The housing is the outer shell of a benchtop centrifuge, inside a 300 x 350 mm footprint, with mains parts within and spills and ethanol outside. In mm from the bench under its centre (x right, y back, z up): M4 studs rise through bowl ears at x ±92, y -67 and 117, z 176; the bowl (232 bore, 247 flange, 3 mm foam on top) and a 212 mm rotor that lifts out centre on y 25; lid ears turn at y 143, z 178, outside x ±123; the lid's 9.8 mm pin enters at x 0, y -109, where a 2 mm catch at z 168 to 170, with 7.4 mm slots, slides 5 mm along x and pulls up with 160 N; a 17 mm button works through the right wall at y -106, z 169, in a snap-in collar 20.5 mm across with a 24 mm rim. A solenoid's bolt locks the catch; without power, a screwdriver through the left wall must reach the bolt's flange at x -114, y -109, z 161 and press it down 4 mm. A 180 x 72 mm display board with seven keys sits behind the front, whose openings are closed by a glued film overlay with a 170 x 33 x 0.5 mm clear pane under it, and a 180 mm wide rear panel reaches z 66; 3,000 are needed yearly.

Mains parts inside call for a flame-retardant plastic, and 3,000 a year pays for a mould, so this is ABS V0 with 3 mm walls and 1 degree of draft. Slides form the control face and the side openings.

The deck lies at z 187. Its 224 mm mouth passes the rotor, and a lip hangs 6 mm below the bowl's flange so that drips fall into the bowl. A rib outside it squeezes the foam from 3 to 2 mm. Four 10 mm bosses take threaded inserts for the studs.

Under the deck, four 7 mm guides run in the catch's slots and stop it at both ends. Ribs 0.3 mm above the catch share the 160 N with the foot of the pin's socket. The pin enters a 12 mm socket whose rim stands 3 mm above the deck, which keeps a puddle out. The control face leans back 11 degrees, with the display board screwed to bosses behind it.

CAD program (CadQuery, mm):

```python
"""Housing."""

import cadquery as cq
from math import cos, radians, sin, tan

WIDTH, DEPTH, WALL, CORNER, EDGE = 270, 310, 3, 8, 3
FLOOR, KNEE, DECK = 15, 41, 187  # heights of the skirt's rim, of the front's crease and of the deck
DRAFT, RIB_DRAFT, FRONT_LEAN = 1, 0.6, 9
SLOPE = tan(radians(DRAFT))
CHEEK = 3.5  # the skirt stands out so far, below the line SWEEP (y, z)
SWEEP = [(-165, 32), (-143, 38), (-110, 52), (-68, 75), (-16, 103), (37, 123), (91, 134), (165, 137)]
REAR_W, REAR_TOP = 160, 62  # opening for the rear panel
AXIS_Y, MOUTH_R = 25, 112
PILOT, INSERT_D = 2.3, 5  # holes for 2.9 tapping screws and M4 inserts
PANEL_LEAN, PANEL_W, PANEL_R, BROW_R = 11, 207, 26, 14
PANEL = cq.Plane((0, -152.6, 45.5), (1, 0, 0), (0, -cos(radians(PANEL_LEAN)), sin(radians(PANEL_LEAN))))
KEY_HOLE = 10
KEYS = [(u, 41) for u in (-69, -45, -9.5, 14.5, 50.5, 74.5)] + [(74.5, 77.5)]
LAMPS = [(-25.5, 80), (-25.5, 69.5), (69.5, 59.5), (79.5, 59.5)]
DIGIT_V, SPEED_U, TIME_U, READOUT_H = 74.5, -57, 3, 19.5
READOUTS = [(SPEED_U, 44.5), (TIME_U, 21.5)]
PANE_W, PANE_H, PANE_V, PANE_T = 170, 33, 71, 0.5
BOARD_DEPTH = 8.8
DISPLAY_SCREWS = [(u, v) for u in (-85, 2.5, 85) for v in (30, 92)]
LID_W = 256
LID_BACK = 152
HINGE_R = 9
HINGE_D = 6
EAR_T = 4
HINGE_Y, HINGE_Z, EAR_X = LID_BACK - HINGE_R, DECK - HINGE_R, LID_W / 2 - EAR_T - 0.5
HINGE_SEAT = 116
PIN_HEAD_D = 12.5
WASHER_X = EAR_X - 1.5
LINER_Z = 191
BUTTON_Y = -106
LATCH_Z = 169
COLLAR_D = 24
COLLAR_SEAT = 128.5
LATCH_Y = -109
COLLAR_HOLE = 20.6
FINGER_L = 5
GUIDE_D = 7
BRACKET_SCREWS = (-72, -48)
CUP_SCREWS = (-20, 20)
GUIDES_X = BRACKET_SCREWS + CUP_SCREWS
BOLT_STROKE = 4
BOLT_FLANGE = 161
CATCH_T = 2
CATCH_LOW, CATCH_ROOF = LATCH_Z - CATCH_T / 2, LATCH_Z + CATCH_T / 2 + 0.3
SPRING_SEAT = 60
SPRING_D = 8.5
SOCKET_D, SOCKET_MOUTH, SOCKET_TOP = 12, 13.5, LINER_Z - 1  # its rim keeps spills out and stops a slammed lid
BOWL_RIM = 176
FLANGE_R = 123.5
SEAL_GAP = 2
STUD_L = 8
PILLARS = [(x, AXIS_Y + y) for x in (-92, 92) for y in (-92, 92)]


def turned(*points):
    """A solid of revolution about z through (r, z)."""
    return cq.Workplane("XZ").polyline(points).close().revolve(360, (0, 0, 0), (0, 1, 0))


def boss(d, low, high, bore, deep):
    """A drafted boss that hangs from a ceiling at high. An insert's hole is straight as far as the insert goes."""
    lean, r = tan(radians(RIB_DRAFT)), bore / 2
    hole = [(r - (deep - 4) * lean, low + deep), (r + 4 * lean, low)] if bore == PILOT else [(r - 0.3, low + deep), (r, low + STUD_L), (r, low)]
    return turned(*hole, (d / 2, low), (d / 2 + (high - low) * lean, high), (0, high), (0, low + deep))


def flared(width, depth, height, draft):
    """A sharp-cornered block on z = 0 that widens upward by the draft."""
    grow = 2 * height * tan(radians(draft))
    return (
        cq.Workplane()
        .rect(width, depth)
        .workplane(offset=height)
        .rect(width + grow, depth + grow)
        .loft(ruled=True)
    )


def rounded(width, height, radius):
    return cq.Sketch().rect(width, height).vertices().fillet(radius).reset()


def shell_block(half, inset):
    """The housing's plain form, 2 * half wide at the floor: leaning front, rear edge rounded about the hinge."""
    low, top = FLOOR - inset, DECK - inset

    def reach(size, z):
        return size - inset - (z - FLOOR) * SLOPE

    knee = -reach(DEPTH / 2, KNEE)
    side = (
        cq.Workplane("YZ", origin=(-WIDTH, 0, 0))
        .polyline([(-reach(DEPTH / 2, low), low), (reach(DEPTH / 2, low), low), (reach(DEPTH / 2, top), top),
                   (knee + (top - KNEE) * tan(radians(FRONT_LEAN)), top), (knee, KNEE)])
        .close()
        .extrude(2 * WIDTH)
        .edges(cq.selectors.NearestToPointSelector((0, DEPTH / 2, top)))
        .fillet(HINGE_R - inset)
    )
    front = (
        cq.Workplane("XZ", origin=(0, DEPTH, 0))
        .polyline([(-reach(half, low), low), (reach(half, low), low), (reach(half, DECK + 1), DECK + 1), (-reach(half, DECK + 1), DECK + 1)])
        .close()
        .extrude(2 * DEPTH)
    )
    block = (
        side.intersect(front)
        .edges()
        .filter(lambda e: e.Center().y < -DEPTH / 3 and abs(e.Center().x) > half / 2)
        .fillet(CORNER - inset)
    )
    if inset < EDGE:
        block = block.edges(">Z").filter(lambda e: e.Center().y < DEPTH / 3).fillet(EDGE - inset)
    return block


def panel_outline(grow, height):
    half, flare = PANEL_W / 2 + grow, height * tan(radians(RIB_DRAFT))
    return (
        cq.Sketch()
        .polygon([(-half, -grow), (half, -grow), (half + flare, height), (-half - flare, height), (-half, -grow)])
        .vertices("<Y")
        .fillet(PANEL_R + grow)
        .reset()
    )


def housing_form(inset):
    """The housing as a solid, so far inside its skin."""
    shift = 22 * cos(radians(45))
    outline = (
        cq.Workplane("YZ", origin=(WIDTH / 2 + shift, 0, -shift))
        .spline([(y, z - 1.5 * inset) for y, z in SWEEP])
        .lineTo(SWEEP[-1][0], -FLOOR)
        .lineTo(SWEEP[0][0], -FLOOR)
        .close()
        .val()
    )
    skirt = cq.Solid.extrudeLinear(cq.Face.makeFromWires(outline), cq.Vector(-2 * shift, 0, 2 * shift))
    cheek = cq.Workplane(obj=skirt).intersect(shell_block(WIDTH / 2, inset))

    foot, top = PANEL.toWorldCoords((0, -20, -inset)), DECK + 0.2 - inset
    brow = (foot.y + (top - foot.z) * tan(radians(PANEL_LEAN)), top)
    face = (
        cq.Workplane("YZ", origin=(-WIDTH, 0, 0))
        .polyline([(foot.y, foot.z), (0, foot.z), (0, top), brow])
        .close()
        .extrude(2 * WIDTH)
        .edges(cq.selectors.NearestToPointSelector((0, *brow)))
        .fillet(BROW_R - inset)
    )
    recess = cq.Workplane(PANEL).workplane(offset=-30).placeSketch(panel_outline(inset, 170)).extrude(60).cut(face)

    form = shell_block(WIDTH / 2 - CHEEK, inset).union(cheek).union(cheek.mirror("YZ")).cut(recess)
    if not inset:
        rim = PANEL.toWorldCoords((0, 0, 1.5)).toTuple()
        form = form.edges(cq.selectors.NearestToPointSelector(rim)).fillet(1)
    pocket = flared(  # pockets for the lid's ears
        WIDTH - 2 * (EAR_X - 0.2 - inset), DEPTH - 2 * (HINGE_Y - HINGE_R - 2 - inset), 30, DRAFT
    ).translate((WIDTH / 2, DEPTH / 2, HINGE_Z - 13 - inset))
    return form.cut(pocket).cut(pocket.mirror("YZ"))


def cored(outline, places, depth):
    """Cores of one outline at places on the control face, level from the front."""
    return [
        cq.Solid.extrudeLinear(face.moved(PANEL.location * cq.Location((u, v, 0))), cq.Vector(0, depth, 0))
        for u, v in places
        for face in outline
    ]


def panel_openings():
    """What is cored into the control face, level from the front."""
    grow, deep = 0.4, WALL + 0.5
    cores = []
    for u, width in READOUTS:
        cores += cored(rounded(width + 2 * grow, READOUT_H + 2 * grow, 1.2 + grow), [(u, DIGIT_V)], deep)
    cores += cored(cq.Sketch().circle(2 + grow), LAMPS, deep)
    cores += cored(cq.Sketch().circle(KEY_HOLE / 2), KEYS, deep)
    # keep the buttresses from sinking
    cores += cored(cq.Sketch().slot(14, 2, angle=90), [(u, v + 11) for u, v in DISPLAY_SCREWS], deep)
    pane = cored(rounded(PANE_W + 0.6, PANE_H + 0.6, 2), [(0, PANE_V)], PANE_T / cos(radians(PANEL_LEAN)))
    return cq.Workplane(obj=cq.Compound.makeCompound(cores)).union(cq.Workplane(obj=pane[0]))


def hinge_core():
    seat, r = WASHER_X - HINGE_SEAT, PIN_HEAD_D / 2 + 0.2
    return (
        turned((0, -10), (INSERT_D / 2, -10), (INSERT_D / 2, 0), (HINGE_D / 2, 0), (HINGE_D / 2 + 0.06, seat), (r, seat), (r + 1, 80), (0, 80))
        .rotate((0, 0, 0), (0, 1, 0), 90)
        .translate((HINGE_SEAT, HINGE_Y, HINGE_Z))
    )


def release_slot():
    """Manual release: a screwdriver through the left wall presses the bolt's flange down"""
    return (
        cq.Workplane("ZY", origin=(4 - COLLAR_SEAT, LATCH_Y, BOLT_FLANGE - 1))
        .placeSketch(rounded(BOLT_STROKE + 4, 6, 1))
        .extrude(80, taper=-DRAFT)
    )


def housing_moulding():
    ceiling = DECK - WALL + 0.5
    buttress = (  # a board boss that runs out upward into the leaning wall
        cq.Workplane()
        .moveTo(-3, 0)
        .threePointArc((0, -3), (3, 0))
        .lineTo(3.5, 40)
        .lineTo(-3.5, 40)
        .close()
        .extrude(BOARD_DEPTH - WALL + 0.5)
        .cut(
            cq.Workplane("YZ", origin=(-10, 0, 0))
            .polyline([(3, 0), (50, 0), (50, 47 * tan(radians(PANEL_LEAN - DRAFT)))])
            .close()
            .extrude(20)
        )
        .val()
    )
    housing = housing_form(0).cut(housing_form(WALL))

    # the mouth, with a drip lip into the bowl and a rib on the bowl's seal
    lip = turned((0, BOWL_RIM - 6), (MOUTH_R + 2.2, BOWL_RIM - 6), (MOUTH_R + 2.5, ceiling), (0, ceiling))
    rib = turned((FLANGE_R - 2.4, BOWL_RIM + SEAL_GAP), (FLANGE_R - 0.8, BOWL_RIM + SEAL_GAP), (FLANGE_R - 0.7, ceiling), (FLANGE_R - 2.5, ceiling))
    mouth = turned((0, DECK - 20), (MOUTH_R - 20 * SLOPE, DECK - 20), (MOUTH_R + SLOPE, DECK + 1), (0, DECK + 1))
    housing = (
        housing.union(lip.translate((0, AXIS_Y, 0)))
        .union(rib.translate((0, AXIS_Y, 0)))
        .cut(mouth.translate((0, AXIS_Y, 0)))
    )

    pillar = boss(10, BOWL_RIM, ceiling, INSERT_D, 8.4).val()
    housing = housing.union(cq.Workplane().pushPoints(PILLARS).eachpoint(lambda loc: pillar.moved(loc), True))
    housing = housing.union(
        cq.Workplane(PANEL)
        .workplane(offset=-BOARD_DEPTH)
        .pushPoints(DISPLAY_SCREWS)
        .eachpoint(lambda loc: buttress.moved(loc), True)
    )
    housing = housing.cut(panel_openings())

    # bearing ribs, guides, pin socket and spring seat of the latch
    bearing = flared(1.8, 5, ceiling - CATCH_ROOF, RIB_DRAFT).val()
    housing = housing.union(
        cq.Workplane(origin=(0, 0, CATCH_ROOF))
        .pushPoints([(x, LATCH_Y + y) for x in GUIDES_X for y in (-5, 5)])
        .eachpoint(lambda loc: bearing.moved(loc), True)
    )
    guide = boss(GUIDE_D, CATCH_LOW, ceiling, PILOT, 15).val()
    housing = housing.union(
        cq.Workplane().pushPoints([(x, LATCH_Y) for x in GUIDES_X]).eachpoint(lambda loc: guide.moved(loc), True)
    )
    r = SOCKET_D / 2
    socket = (
        turned((0, CATCH_ROOF), (r + 2.2, CATCH_ROOF), (r + 2.4, DECK - 2), (r + 2.3, SOCKET_TOP), (0, SOCKET_TOP))
        .edges(">Z and %CIRCLE")
        .fillet(0.6)
    )
    housing = housing.union(socket.translate((0, LATCH_Y, 0)))
    seat_h = ceiling - LATCH_Z + 5
    spring_plate = flared(2, SPRING_D, seat_h, RIB_DRAFT).translate((-1, 0, 0))
    spring_web = flared(9, 1.8, seat_h, RIB_DRAFT).translate((-5.5, 0, 0))
    housing = housing.union(
        spring_plate.union(spring_web).translate((SPRING_SEAT - 0.1, LATCH_Y, LATCH_Z - 5))
    )
    snap = flared(3, 2, ceiling - LATCH_Z + 4, RIB_DRAFT).val()
    housing = housing.union(  # the collar snaps behind these ribs
        cq.Workplane(origin=(COLLAR_SEAT - FINGER_L + 1.5, BUTTON_Y, LATCH_Z - 4))
        .rarray(1, COLLAR_HOLE + 1.2, 1, 2)
        .eachpoint(lambda loc: snap.moved(loc), True)
    )
    housing = housing.cut(
        cq.Workplane("YZ", origin=(COLLAR_SEAT - FINGER_L - 1, BUTTON_Y, LATCH_Z))
        .circle(COLLAR_HOLE / 2)
        .extrude(2 * FINGER_L + 2)
    ).cut(
        cq.Workplane("YZ", origin=(COLLAR_SEAT, BUTTON_Y, LATCH_Z))
        .circle(COLLAR_D / 2 + 0.2)
        .extrude(3)
    )

    # bosses for the hinge pins
    hinge_boss = (
        flared(14, 10, 20, RIB_DRAFT)
        .translate((HINGE_SEAT - 1.5, HINGE_Y, HINGE_Z - 5))
        .intersect(housing_form(WALL / 2))
    )
    housing = housing.union(hinge_boss).union(hinge_boss.mirror("YZ"))
    core = hinge_core()
    housing = housing.cut(core).cut(core.mirror("YZ")).cut(release_slot())
    return housing.cut(
        cq.Workplane("XZ", origin=(0, DEPTH / 2 + 2 * WALL, REAR_TOP / 2))
        .placeSketch(rear_opening())
        .extrude(4 * WALL)
    )


def rear_opening():
    return cq.Sketch().trapezoid(REAR_W + 8, REAR_TOP, 87).vertices(">Y").fillet(4).reset()


housing = (
    housing_moulding()
    .copyWorkplane(cq.Workplane(PANEL))
    .pushPoints(DISPLAY_SCREWS)  # under the overlay
    .hole(PILOT, BOARD_DEPTH + 1)
    .copyWorkplane(cq.Workplane(origin=(0, LATCH_Y, SOCKET_TOP)))
    .cskHole(SOCKET_D, SOCKET_MOUTH, 90, SOCKET_TOP - CATCH_LOW)
)

result = housing
```
